Each of a delivery robot's two goods bays is a plastic tub that needs a floor under it. This part is that floor, hung between two upright steel walls. 8,000 a year.

Datum: on the supporting floor's underside, midway between the walls and at the robot's mid-length, y rearward along the floor, z up and square to it, mm. The floor leans with the tub's underside, its rear end up by 0.6 degrees, and the walls' slots and holes lean with it.

- Walls: inner faces at x ±166, 2 thick. Each has a slot 14.4 x 2.3 at y -118, with its lower edge at z 0, and 4.5 mm holes at y 24 and 142, z -11, for M4 screws from outside. One wall goes on last, sideways, once the floor is screwed to the other.
- Load: 150 N, spread over the tub's flat underside.
- One shelf lies over screws at (±153, 47) and (±153, 110), which a driver must reach from above.
- It sits high in the robot, so it should be light.
- The front must be held without screws.

Light and high up means aluminium: 2 mm 5052, laser cut and bent. The front hangs on two tongues that enter the wall slots. They span 335.5 mm, just short of the walls' outer faces. Behind them, four tabs bent down meet the walls and carry M4 clinch nuts, so the screws go in from outside with nobody holding a nut.

Front and rear edges are bent down as stiffeners. Their legs reach 18 mm below the plate. Even if the two legs carried everything, 150 N x 332 / 8 = 6.2 N m on 216 mm³ is only 29 MPa.

That leaves metal to spare in the plate, so four 85 mm windows come out of it; the tub bridges them. Two notches in each side edge, 16 mm wide, let the driver down to the screws below. Both shelves are the same piece, though only one needs the notches.

The part in build123d (millimetres):

```python
"""Shelf. Two tongues rest in the walls' slots, and four tabs are screwed to the walls; origin on its underside."""

import math
from collections import namedtuple
from build123d import *

SIDES = (-1, 1)
RIGHT = (1, 0, 0)
REAR = (0, 1, 0)
FRONT = (0, -1, 0)
DOWN = (0, 0, -1)
WALL = 3
DRAFT_ANGLE = 0.6
DRAFT = math.tan(math.radians(DRAFT_ANGLE))
SEAM = 0.5
UPPER_BAY_Z = 617
LOWER_BAY_Z = 288
MOUTH_Y = -212
LINER_WALL = 3.3
Slot = namedtuple("Slot", "y z0 z1")  # slots in the robot's base, not those in the walls; here their y only helps to place the screws below
FRONT_SLOT, REAR_SLOT = Slot(-132, 220, 245), Slot(35, 198, 230)
THIN = 2
CLINCH_HOLE = {3: 4.2, 4: 5.4, 5: 6.4}
NECK_HOLE = 15
NECK_YS = (FRONT_SLOT.y + WALL, REAR_SLOT.y - WALL)
FRAME_X = 166
FRAME_OUT = FRAME_X + THIN
FOOT_X, HEEL_Y = 153, 110  # place the screws under one shelf
SHELF_Y0, SHELF_Y1, SHELF_TAB_YS, SHELF_TAB_W, SHELF_HOLE_DROP = -130, 168, (24, 142), 24, 11
SHELF_TONGUE_Y, SHELF_TONGUE_W = -118, 14
Screw = namedtuple("Screw", "at way")


def both(points, way):
    """Screws on the right side, and their mirror images on the left."""
    return [Screw((s * x, y, z), (s * way[0], way[1], way[2])) for s in SIDES for x, y, z in points]


def shelf_place(bay_z):
    """A shelf's place in the robot: it leans by the tub's draft, so that the tub's floor lies on it."""
    return Pos(0, 0, bay_z - LINER_WALL - MOUTH_Y * DRAFT - THIN) * Rot(DRAFT_ANGLE, 0, 0)


SHELVES = [shelf_place(z) for z in (UPPER_BAY_Z, LOWER_BAY_Z)]
NECK_HEAD_YS = [y + e * NECK_HOLE for e, y in zip(SIDES, NECK_YS)]
SHELF_SCREWS = both([tuple((shelf * Pos(FRAME_OUT, y, -SHELF_HOLE_DROP)).position) for shelf in SHELVES for y in SHELF_TAB_YS], RIGHT)


def holes(screws, d, depth=12, start=0):
    """A hole under each screw of a pattern."""
    add([Solid.make_cylinder(d / 2, depth - start, Plane(Vector(at) - Vector(way) * start, z_dir=-Vector(way))) for at, way in screws], mode=Mode.SUBTRACT)


def flange(a, b, out, up, leg, t, angle=90):
    """A bend and its leg on the edge a-b of a plate's inner face: it leaves along out and turns toward up."""
    plane = Plane(origin=a, x_dir=out, z_dir=Vector(out).cross(Vector(up)))

    def rim(r, turn, along=0):
        s, c = math.sin(math.radians(turn)), math.cos(math.radians(turn))
        return r * s + along * c, t - r * c + along * s

    with BuildSketch(plane, mode=Mode.PRIVATE) as section:
        with BuildLine():
            for r in (t, 2 * t):
                ThreePointArc(rim(r, 0), rim(r, angle / 2), rim(r, angle))
            Line(rim(t, 0), rim(2 * t, 0))
            Polyline(rim(t, angle), rim(t, angle, leg), rim(2 * t, angle, leg), rim(2 * t, angle))
        make_face()
    extrude(section.sketch, amount=(Vector(b) - Vector(a)).length, dir=Vector(b) - Vector(a))


def seen_from(place, screws):
    """A screw pattern in the coordinates of the piece that stands at place."""
    plane = Plane(place)
    return [Screw(plane.to_local_coords(Vector(at)), plane.to_local_coords(plane.origin + Vector(way))) for at, way in screws]


with BuildPart() as shelf:
    x = FRAME_X - 2 * THIN
    with BuildSketch():
        with Locations((0, SHELF_Y0)):
            Rectangle(2 * x, SHELF_Y1 - SHELF_Y0, align=(Align.CENTER, Align.MIN))
        with Locations((0, SHELF_TONGUE_Y)):
            RectangleRounded(2 * FRAME_OUT - SEAM, SHELF_TONGUE_W, 1)
        with Locations(*[(s * x, y) for s in SIDES for y in (NECK_HEAD_YS[1], HEEL_Y)]):  # ways for the driver
            SlotCenterToCenter(2 * (x - FOOT_X), 16, mode=Mode.SUBTRACT)
        with Locations((0, (SHELF_Y0 + SHELF_Y1) / 2)):
            with GridLocations(125, 135, 2, 2):
                RectangleRounded(85, 85, 15, mode=Mode.SUBTRACT)
    extrude(amount=THIN)
    for y, way in ((SHELF_Y0, FRONT), (SHELF_Y1, REAR)):
        flange((4 - x, y, 0), (x - 4, y, 0), way, DOWN, 16, THIN)
    for s in SIDES:
        for y in SHELF_TAB_YS:
            flange((s * x, y - SHELF_TAB_W / 2, 0), (s * x, y + SHELF_TAB_W / 2, 0), (s, 0, 0), DOWN, SHELF_HOLE_DROP + 5, THIN)
    holes(seen_from(SHELVES[0], SHELF_SCREWS), CLINCH_HOLE[4])

result = shelf.part
```
